Ten UV-C tubes, 26 mm thick, stand on a 160 mm radius round a column full of wiring. We want the light that they throw inward sent out again, by a round reflector in two equal halves that come off sideways for service. That is 80 halves a year. Datum: the lower plate's top and the tower's axis, with 0 degrees at the middle of a half. The upper plate is 1,229 mm up. A metal ring, 228.6 mm in outside diameter and 50 mm high, stands on each plate. It is tapped M3 at −72, 0 and 72 degrees, 43 mm from its plate, for screws with captive toothed contact washers, 8 mm across. Lamp holders reach 34 mm from each plate. Tubes stand in front of both seams, at ±90 degrees. The column sets the plates' distance; this part mustn't disturb it. It must be earthed through the rings, and is wiped and touched by hand.

Polished aluminium reflects 254 nm light well, and nearly pure 1050 takes a good polish and rolls easily. At 0.8 mm a half weighs about 0.9 kg. It is laser-cut, deburred, bent and rolled to 114.3 mm inside radius, the rings' own, and the screws draw it onto them.

It is 1,157 mm high, so it slides in between the lamp holders with 2 mm at each end and laps each ring by 14 mm.

The long free edges would wave, so each is turned inward by 7 mm. These hems stop 16 mm short of the ends, where they would strike the rings. The arc covers 176 degrees; with the hems, each seam stays open by 1.3 mm at the bends and 0.9 mm at the hems' inner edges, behind a tube.

The lower screws pass 4 mm round holes. The upper ones sit in slots open at the edge, so the sheet can't push the plates apart. The metal stays bare where it lies on the rings, for earthing, and the washers' teeth bite through its oxide.

A hand that wipes the mirror meets the cut edges at both ends, and could be cut if they stayed as the laser leaves them. So all edges and corners, with those of the holes and slots, are deburred by about 0.2 mm on both faces while the sheet is still flat. That leaves 0.4 mm of its thickness square. The program draws the edges plain and carries this as a note.

The part in FreeCAD (millimetres):

```python
"""Mirror drum. One half. It slides in between the holders; the upper screws sit in open slots, so the column alone sets the height.
z = 0 is its lower edge, 36 above the lower plate's top.
Deburr all cut edges and corners by 0.2 on both faces, before bending; they are drawn plain."""

import math

import FreeCAD as App
import Part
from FreeCAD import Vector

TOWER_H = 1229  # between the plates: 1.6 of play for the longest tube
RING_D = 228.6
RING_H = 50
DRUM_T, DRUM_LAP, DRUM_HOLE = 0.8, 14, 4  # two open halves, drawn onto the rings by their screws
DRUM_ARC, DRUM_FLAT, DRUM_BEND_R, DRUM_HEM = 88, 1.5, 1, 7  # the seams lie behind the front and rear tubes
DRUM_H = TOWER_H - 2 * (RING_H - DRUM_LAP)
DRUM_BOLT_ANGLES = (-72, 0, 72)

ORIGIN, Z_AXIS = Vector(0, 0, 0), Vector(0, 0, 1)


def hem_section(r, z):
    """The section of the hem, from the end of the flat round the bend to its free edge."""
    centre = Vector(r - DRUM_BEND_R, DRUM_FLAT, z)
    end = r + DRUM_T / 2 - DRUM_HEM
    diagonal = Vector(math.sqrt(0.5), math.sqrt(0.5), 0)
    inner, outer = DRUM_BEND_R, DRUM_BEND_R + DRUM_T
    a = centre + Vector(inner, 0, 0)
    b = centre + Vector(outer, 0, 0)
    c = centre + Vector(0, outer, 0)
    d = Vector(end, DRUM_FLAT + outer, z)
    e = Vector(end, DRUM_FLAT + inner, z)
    f = centre + Vector(0, inner, 0)
    return Part.Face(Part.Wire([
        Part.LineSegment(a, b).toShape(),
        Part.Arc(b, centre + diagonal * outer, c).toShape(),
        Part.LineSegment(c, d).toShape(),
        Part.LineSegment(d, e).toShape(),
        Part.LineSegment(e, f).toShape(),
        Part.Arc(f, centre + diagonal * inner, a).toShape(),
    ]))


r = RING_D / 2
profile = Part.Face(Part.makePolygon([
    Vector(r, 0, 0),
    Vector(r + DRUM_T, 0, 0),
    Vector(r + DRUM_T, 0, DRUM_H),
    Vector(r, 0, DRUM_H),
    Vector(r, 0, 0),
]))
shell = profile.rotated(ORIGIN, Z_AXIS, -DRUM_ARC).revolve(ORIGIN, Z_AXIS, 2 * DRUM_ARC)

flat = Part.makeBox(DRUM_T, DRUM_FLAT, DRUM_H, Vector(r, 0, 0))
hem_z = DRUM_LAP + 2
hem = hem_section(r, hem_z).extrude(Vector(0, 0, DRUM_H - 2 * hem_z))
seam = flat.fuse(hem)
drum = shell.multiFuse([
    seam.rotated(ORIGIN, Z_AXIS, DRUM_ARC),
    seam.mirror(ORIGIN, Vector(0, 1, 0)).rotated(ORIGIN, Z_AXIS, -DRUM_ARC),
]).removeSplitter()

start, depth = r - 3 * DRUM_T, 6 * DRUM_T
slot_z = DRUM_H - (DRUM_LAP + DRUM_HOLE) / 2
slot = Part.makeCylinder(DRUM_HOLE / 2, depth, Vector(start, 0, slot_z), Vector(1, 0, 0))
slot = slot.fuse(Part.makeBox(depth, DRUM_HOLE, DRUM_LAP, Vector(start, -DRUM_HOLE / 2, slot_z))).removeSplitter()
hole = Part.makeCylinder(DRUM_HOLE / 2, depth, Vector(start, 0, DRUM_LAP / 2), Vector(1, 0, 0))
for angle in DRUM_BOLT_ANGLES:
    drum = drum.cut(slot.rotated(ORIGIN, Z_AXIS, angle))
    drum = drum.cut(hole.rotated(ORIGIN, Z_AXIS, angle))

result = drum.removeSplitter()
Part.show(result)
```
